Each wing of our drone carries a carbon tube with a lift rotor at either end, and two of these pieces hang the tube under the wing: four in an aircraft, 400 a year.

Take the tube's axis and the middle of the piece as datum. The tube is 25 mm across and runs fore and aft. It is clamped from below by a cap with four 4.5 mm holes, 5 mm fore and aft and 22 mm to each side; the cap ends 0.5 mm below the axis. The wing's two plywood ribs stand to left and right, their faces 54 mm apart. Each has two 4.5 mm holes, 5 mm fore and aft and 41 mm above the axis. The lower skin, 27 mm above the axis, has an opening 22 mm long and 56 mm wide. The upper skin's lowest point is 53 mm above the axis.

With one rotor pulling alone, the tube pushes up with 415 N or pulls down with 305 N. Crews take the tube off for repair.

The piece needs a true half bore and threads that survive repairs, so it is aluminium 6061-T6. Every contour lies in one profile, milled from plate; the threads follow in a jig, then anodising.

It is 20 mm long, to pass the skin's 22 mm opening, and 54 mm wide, to fit between the ribs, to which it is bonded and screwed. Its top is 50 mm above the axis, clear of the upper skin. The lower face stops 0.5 mm above the axis. With the cap that makes a 1 mm gap, so the screws clamp the tube and not the two faces.

A window of 36 x 30 mm takes out the middle. It leaves 4.5 mm above the tube: 415 N across 36 mm gives about 415 x 36 / 8 = 1,870 N mm, or 28 MPa in that strip. The side walls stay 9 mm thick, because they take the M4 threads for the ribs, which go right through. Those for the cap are 11 mm deep and lie below the window, in the thicker feet beside the bore.

The model, in build123d:

```python
"""Saddle. Bonded and screwed between two ribs; it reaches through the lower skin"""

from build123d import *

BOOM_D = 25
SADDLE = (20, 54, 50)  # length, width, height above the tube's axis
SADDLE_WINDOW, SADDLE_WINDOW_Z = (36, 30), 32
SADDLE_HOLES = [(x, y) for x in (-5, 5) for y in (-22, 22)]
SADDLE_SIDE_Z = 41
CLAMP_GAP = 1
SADDLE_THREAD = 11
ON_FLOOR = (Align.CENTER, Align.CENTER, Align.MIN)


def saddle_profile():
    with BuildSketch(Plane.YZ) as profile:
        with Locations((0, CLAMP_GAP / 2)):
            Rectangle(SADDLE[1], SADDLE[2] - CLAMP_GAP / 2, align=(Align.CENTER, Align.MIN))
        Circle(BOOM_D / 2, mode=Mode.SUBTRACT)
        fillet(profile.vertices(), 1)
        with Locations((0, SADDLE_WINDOW_Z)):
            RectangleRounded(*SADDLE_WINDOW, 4.5, mode=Mode.SUBTRACT)
    return profile.sketch


with BuildPart() as saddle:
    extrude(saddle_profile(), amount=SADDLE[0] / 2, both=True)
    with Locations(*[(x, y, CLAMP_GAP / 2) for x, y in SADDLE_HOLES]):
        Cylinder(2, SADDLE_THREAD, align=ON_FLOOR, mode=Mode.SUBTRACT)  # M4
        Cylinder(1.65, SADDLE_THREAD + 3, align=ON_FLOOR, mode=Mode.SUBTRACT)
    with Locations(*[(x, 0, SADDLE_SIDE_Z) for x, _ in SADDLE_HOLES[::2]]):
        Cylinder(2, SADDLE[1], rotation=(90, 0, 0), mode=Mode.SUBTRACT)  # M4

result = saddle.part
```
